- Middle one of three gears on one axis in a robot's elbow. It turns a tube that drives the wrist. Datum: the rear face of its teeth.
- Pinion: 32 teeth, module 2, 20°, 96 mm away, from −1 to 15 mm. Peak torque on this gear is 60 N m. Backlash is 0.3 mm, half of it here.
- The neighbouring gears' webs stand at −4 and 18 mm.
- Tube: 45 mm spline with 43 teeth of module 1, 20°, and a shoulder at 48 mm that faces back. A circlip at 19 mm must be fitted from the rear.
- The rear gear runs in this one on a bearing of 40 × 62 × 12, from 0 to 12 mm.
- This gear runs in the front one on a bearing of 60 × 85 × 13, from 25 to 38 mm. That bearing is already on this part when its outer ring is pressed home, and can only be reached from the rear.
- 400 a year, greased.

Two bearings nest here, one inside the gear and one on its hub, so a single turned piece carries both seats. The 62 mm bore at the rear takes the small bearing's outer ring. The 60 mm hub in front takes the large one's inner ring, against a shoulder of 66 mm. Both seats are ground after hardening.

The pinion and the 96 mm distance ask for 64 teeth. They are 14 mm wide, which leaves 4 mm to the gear on either side.

In front of the small bearing the bore stays at 59.5 mm, which is room to spread the circlip. From there a broached spline runs to the hub's end, where the tube's shoulder stops it.

Pressing the large bearing home through its balls would damage it. Three 4.5 mm holes through the web, on a circle of 80.5 mm, let the pins of a press tool push directly on its outer ring. The steel is 16MnCr5, hobbed and case-hardened.

The part in build123d (millimetres):

```python
"""J5 gear. z points to the front, and the rear face of its teeth, the brief's datum, is at z = 18."""

import math
from typing import NamedTuple
from build123d import *

ADD, CUT = Mode.ADD, Mode.SUBTRACT
PITCH = {4: 0.7, 5: 0.8, 6: 1, 8: 1.25, 10: 1.5, 12: 1.75, 16: 2, 20: 2.5, 24: 2, 30: 2}  # ISO 261; M24 and M30 are fine
TAP_DRILL = {4: 3.3, 5: 4.2, 6: 5, 8: 6.8, 10: 8.5, 12: 10.2, 16: 14, 20: 17.5, 24: 22, 30: 28}
LEAD_IN = 0.5  # chamfer on shaft ends and at the mouths of seats
SPLINE_PLAY = 0.03  # between the flanks, as for DIN 5480 7H/7h; but these flanks are at 20 degrees, not that standard's 30
SNUG, LIGHT = 0.015, 0.011  # ISO 286 m5 or k5 on a bearing's shaft seat, and M6 in its bore; each bearing's clearance class leaves it play after these fits


def along_z(x=0, y=0):
    return Plane((x, y, 0), x_dir=(1, 0, 0), z_dir=(0, 0, 1))


Z = along_z()


def facing(plane, height, way=1, spot=(0, 0)):
    """The plane at that height and spot, looking up (1) or down (-1)."""
    return Plane(plane.from_local_coords((*spot, height)), x_dir=plane.x_dir, z_dir=plane.z_dir * way)


def polar(radius, angle):
    return radius * math.cos(math.radians(angle)), radius * math.sin(math.radians(angle))


def ring(circle, count, start=0):
    return [polar(circle / 2, start + 360 * k / count) for k in range(count)]


class Holes(NamedTuple):
    """Drilled holes from the face at that height, which looks up (way 1) or down. With thread: tapped M d so deep."""
    plane: Plane
    height: float
    way: int
    spots: list
    d: float
    depth: float
    thread: float = 0
    flat: bool = False
    reamed: bool = False
    fine: float = 0  # the pitch of a fine or pipe thread

    @property
    def pitch(self):
        return self.fine or PITCH[self.d]

    @property
    def core(self):
        return round(self.d - self.fine, 1) if self.fine else TAP_DRILL[self.d] if self.thread else self.d


class Turned(NamedTuple):
    """A turned section from start: (diameter, up to z) for each step of the outside and of the bore."""
    start: float
    outside: list
    bore: list = []


class Teeth(NamedTuple):
    """Involute teeth of 20 degrees, from z0 to z1, one of them on +x. backlash: this gear's half of the mesh's."""
    module: float
    count: int
    z0: float
    z1: float
    backlash: float


def spline(d, z0, z1):
    return Teeth(1, d - 2, z0, z1, SPLINE_PLAY / 3)


ELBOW_GEAR = 64
GEAR_MODULE = 2
GEAR_LEVEL = {"J6": 0, "J5": 18, "J4": 36}  # z of each gear's rear face
ELBOW_BACKLASH = 0.3  # of which the pilots' play can take 0.10, growth in hardening 0.07 and run-out 0.07
GEAR_TEETH = {axis: Teeth(GEAR_MODULE, ELBOW_GEAR, level, level + 14, ELBOW_BACKLASH / 2) for axis, level in GEAR_LEVEL.items()}
GEAR = {"J6": Turned(0, [(132, 14), (46, 18), (40 + LIGHT, 30)], [(21, 30)]),
        "J5": Turned(18, [(132, 32), (74, 42), (66, 43), (60 + SNUG, 66)], [(62 - LIGHT, 30), (59.5, 37), (41, 66)]),
        "J4": Turned(36, [(132, 50), (100, 80), (80, 102), (72, 104)], [(85 - LIGHT, 56), (82, 74), (61, 104)])}  # the middle bores are DIN 471 d4: room to spread the circlips
GEAR_SPLINE = {"J6": spline(25, 0, 30), "J5": spline(45, 37, 66), "J4": spline(65, 74, 104)}
PRESS_HOLE_D = 4.5
PRESS_HOLES = {axis: [Holes(Z, GEAR[axis].start, -1, ring(GEAR[outer].bore[0][0] + LIGHT - PRESS_HOLE_D, 3), PRESS_HOLE_D, 15)] for axis, outer in (("J5", "J4"), ("J6", "J5"))}


def trace(corners):
    """The lines (a, b) and arcs (a, middle, b) round corners (u, v) or (u, v, radius)."""
    turns = []
    for before, corner, after in zip([corners[-1], *corners], corners, [*corners[1:], corners[0]]):
        at, radius = Vector(*corner[:2]), corner[2] if len(corner) > 2 else 0
        if not radius:
            turns.append((at,))
            continue
        a, b = (Vector(*before[:2]) - at).normalized(), (Vector(*after[:2]) - at).normalized()
        half = math.acos(a.dot(b)) / 2
        turns.append((at + a * radius / math.tan(half), at + (a + b).normalized() * radius * (1 / math.sin(half) - 1), at + b * radius / math.tan(half)))
    runs = []
    for turn, following in zip(turns, [*turns[1:], turns[0]]):
        runs += [turn] * (len(turn) == 3) + [(turn[-1], following[0])] * ((turn[-1] - following[0]).length > 1e-6)
    return runs


def wire_along(runs):
    return Wire([Edge.make_line(*run) if len(run) == 2 else Edge.make_three_point_arc(*run) for run in runs])


def outline(corners):
    return wire_along(trace(corners))


def spun(section):
    return Solid.revolve(Plane.XZ * Face(outline(section)), 360, Axis.Z)


def spin(plane, section, mode=ADD):
    """A section of corners (radius, height) revolved about the plane's normal."""
    add(plane * spun(section), mode=mode)


def drill(*sets):
    tools = {False: [], True: []}
    for h in sets:
        r = h.core / 2
        mouth = [(h.d / 2, 0.5), (h.d / 2, -h.thread), (r, -h.thread)] if h.thread else [(r, 0.5)]
        hole = spun([(0, 0.5), *mouth, (r, -h.depth), (0, -h.depth - 0.6 * r * (not h.flat))])
        tools[h.flat] += [facing(h.plane, h.height, h.way, spot) * hole for spot in h.spots]
    for batch in filter(None, tools.values()):
        add(batch, mode=CUT)


def contour(start, steps, sign, ends=(True, True)):
    """Corners (radius, z) of a stepped outside (sign 1) or bore (-1), with a lead-in on each edge that is seen from an end."""
    corners, sizes = [], [sign * d / 2 for d, _ in steps]
    for k, (d, end) in enumerate(steps):
        r, begin, long = d / 2, steps[k - 1][1] if k else start, end - (steps[k - 1][1] if k else start) > 3 * LEAD_IN
        first, last = (long and free and all(sizes[k] > size + 1.5 * LEAD_IN for size in others) for others, free in zip((sizes[:k], sizes[k + 1:]), ends))
        corners += [(r - sign * LEAD_IN, begin), (r, begin + LEAD_IN)] if first else [(r, begin)]
        corners += [(r, end - LEAD_IN), (r - sign * LEAD_IN, end)] if last else [(r, end)]
    return corners


def contours(t):
    return contour(t.start, t.outside, 1), contour(t.start, t.bore, -1, (True, bool(t.bore) and t.bore[-1][1] == t.outside[-1][1]))


def turn(outside, inside):
    blind = not inside or inside[-1][1] < outside[-1][1]
    axis = [(0, outside[-1][1]), (0, (inside[-1] if inside else outside[0])[1])] * blind
    spin(Z, outside + axis + inside[::-1])


def half_tooth(module, count, backlash, radius):
    """Half the angle, in degrees, that an involute tooth fills at that radius."""
    pressure, pitch = math.radians(20), module * count / 2
    here = math.acos(min(1, pitch * math.cos(pressure) / radius))
    return math.degrees((math.pi * module / 2 - backlash) / (2 * pitch) + math.tan(pressure) - pressure - math.tan(here) + here)


def flank_radii(t, root, tip):
    """Root, foot of the involute, middle and tip."""
    foot = t.module * t.count / 2 * math.cos(math.radians(20))
    foot = foot if foot - root > 0.2 else root
    return root, foot, (foot + tip) / 2, tip


def hob(t):
    pitch = t.module * t.count / 2
    root, foot, _, tip = radii = flank_radii(t, pitch - 1.25 * t.module, pitch + 1.05 * t.module)
    left, right = ([Vector(*polar(r, way * (180 / t.count - half_tooth(t.module, t.count, t.backlash, r)))) for r in radii] for way in (1, -1))
    edges = [Edge.make_three_point_arc(*flank[1:]) for flank in (left, right)] + [Edge.make_line(left[0], right[0])]
    edges += [Edge.make_three_point_arc(left[3], (tip + 0.3, 0), right[3])] + [Edge.make_line(*flank[:2]) for flank in (left, right) if foot > root]
    gap = Solid.extrude(Face(Wire.combine(edges)[0]), (0, 0, t.z1 - t.z0))
    add([Pos(0, 0, t.z0) * Rot(0, 0, (k + 0.5) * 360 / t.count) * gap for k in range(t.count)], mode=CUT)


def spline_socket(t):
    """The lines (a, b) and arcs (a, middle, b) round the broach for a splined shaft."""
    pitch = t.module * t.count / 2
    flank = [(r, half_tooth(t.module, t.count, t.backlash - SPLINE_PLAY, r)) for r in flank_radii(t, pitch - 1.25 * t.module, pitch + 1.05 * t.module)]
    runs = []
    for k in range(t.count):
        up, down, following = ([Vector(*polar(r, 360 * n / t.count + way * half)) for r, half in flank[::-way]] for n, way in ((k, -1), (k, 1), (k + 1, -1)))
        runs += [up[:2], up[1:], [up[3], down[0]], down[:3], down[2:], [down[3], following[0]]]
    return [run for run in runs if (run[0] - run[-1]).length > 1e-6]


def broach(t):
    add(Pos(0, 0, t.z0) * Solid.extrude(Face(wire_along(spline_socket(t))), (0, 0, t.z1 - t.z0)), mode=CUT)


axis = "J5"

with BuildPart() as gear:
    turn(*contours(GEAR[axis]))
    drill(*PRESS_HOLES.get(axis, []))
    broach(GEAR_SPLINE[axis])
    hob(GEAR_TEETH[axis])

result = gear.part
```
